We tension a belt by moving its motor, and this part holds the motor while letting it move. Datum: the motor's axis and mounting face, with x along the line to the driven pulley.

The motor is a NEMA 17, 42 mm square: pilot 22 mm across and 2 mm high, four M3 threads 4.5 mm deep on a 31 mm square. It hangs between two prongs of a frame, whose tops are level with its face. The prongs run from y 22 to 33 mm on each side and have M4 threads at x ±9, y ±27.5. The motor must shift 2.5 mm either way along x, then stay put.

The belt pulls 32 N, 13.5 mm above the face. The motor pulley's hub, 16 mm across, turns 3 mm above the face. A bearing flange of 30 mm radius stands 62 mm away along x. One a machine, 300 a year.

The belt pulls 13.5 mm above the motor's face and so tries to tilt it, while the plate has to bridge a gap of 44 mm. I use 304 stainless, which is nearly three times as stiff as aluminium, in a 2.5 mm sheet. The pilot, 2 mm high, ends inside it.

The plate is flat, 42 x 66 mm: as long as the motor, and as wide as the fork on which it rests. A 22.3 mm hole takes the pilot. M3 x 6 screws reach 3.5 mm into the motor's 4.5 mm threads.

Four slots, 9.5 x 4.5 mm, give an M4 screw 5 mm of travel. They run only along x, so the motor moves straight toward or away from the driven pulley. Friction then holds it: at 0.15 each screw needs 32 / 0.15 / 4 = 53 N, which an M4 gives easily.

Everything is a plain outline, so it is laser-cut in one go, without bends, and passivated.

CAD program (build123d, mm):

```python
"""Motor plate. Takes a NEMA 17 face, and slides in its slots to tension the belt."""

from build123d import *

UP = (0, 0, 1)
CUT, CENTRE = Mode.SUBTRACT, [(0, 0)]


def grid(firsts, seconds):
    return [(a, b) for a in firsts for b in seconds]


def pair(half, middle=0):
    return middle - half, middle + half


def square(side):
    return grid(pair(side / 2), pair(side / 2))


def corners(xs, ys):
    return [(xs[0], ys[0]), (xs[1], ys[0]), (xs[1], ys[1]), (xs[0], ys[1])]


def standing(z, points=CENTRE):
    return [Pos(*p, z) for p in points]


def spots(way, level, points):
    """Places of holes and screws on the face that looks along way; points give the other two coordinates."""
    k = [abs(v) for v in way].index(1)
    return [Plane((*p[:k], level, *p[k:]), z_dir=way).location for p in points]


CLEARANCE = {2: 2.4, 2.5: 2.9, 3: 3.4, 4: 4.5, 5: 5.5}
COUNTERBORE = {2: 4.2, 2.5: 5, 3: 6.5, 4: 8, 5: 10}
MOTOR_PILOT = 22
MOTOR_THREADS = {42: (square(31), 3, 4.5), 28: (square(23), 2.5, 3.5)}
TURN_CASE = (42, 52)
FORK_HALF = 33
MOTOR_PLATE_T = 2.5
MOTOR_CLAMPS = grid(pair(9), pair(27.5))
TENSION_TRAVEL = 5


def outline(points, plane=Plane.XY):
    """A sketch through corners (a, b) or (a, b, radius)."""
    with BuildSketch(plane) as sketch:
        Polygon(*[p[:2] for p in points], align=None)
        for a, b, radius in (p for p in points if len(p) == 3):
            fillet(sketch.vertices().sort_by_distance((a, b, 0))[0], radius)
    return sketch.sketch


def slab(points, z0, z1, mode=Mode.ADD):
    extrude(outline(points, Plane.XY.offset(z0)), z1 - z0, dir=UP, mode=mode)


def block(xs, ys, zs, radius=0, mode=Mode.ADD):
    slab([(*c, radius) if radius else c for c in corners(xs, ys)], *zs, mode)


def disc(d, z0, z1, points=CENTRE, mode=Mode.ADD):
    with Locations(*[(*p, (z0 + z1) / 2) for p in points]):
        Cylinder(d / 2, z1 - z0, mode=mode)


def drill(places, d, depth):
    with Locations(*places):
        Cylinder(d / 2, depth, align=(Align.CENTER, Align.CENTER, Align.MAX), mode=CUT)


def screw_holes(places, m, depth, sink=0):
    drill(places, CLEARANCE[m], depth)
    if sink:
        drill(places, COUNTERBORE[m], sink)


def window(places, length, width, depth, radius=None):
    """A pocket or opening with corners of this radius, or else with round ends."""
    with BuildSketch(*[Plane(p) for p in places]) as sketch:
        if radius:
            RectangleRounded(length, width, radius)
        else:
            SlotOverall(length, width)
    extrude(sketch.sketch, -depth, mode=CUT)


with BuildPart() as part:
    block(pair(TURN_CASE[0] / 2), pair(FORK_HALF), (0, MOTOR_PLATE_T), 2 * MOTOR_PLATE_T)
    disc(MOTOR_PILOT + 0.3, 0, MOTOR_PLATE_T, mode=CUT)
    screw_holes(spots(UP, MOTOR_PLATE_T, MOTOR_THREADS[42][0]), 3, MOTOR_PLATE_T)
    window(standing(MOTOR_PLATE_T, MOTOR_CLAMPS), CLEARANCE[4] + TENSION_TRAVEL, CLEARANCE[4], MOTOR_PLATE_T)

result = part.part
```
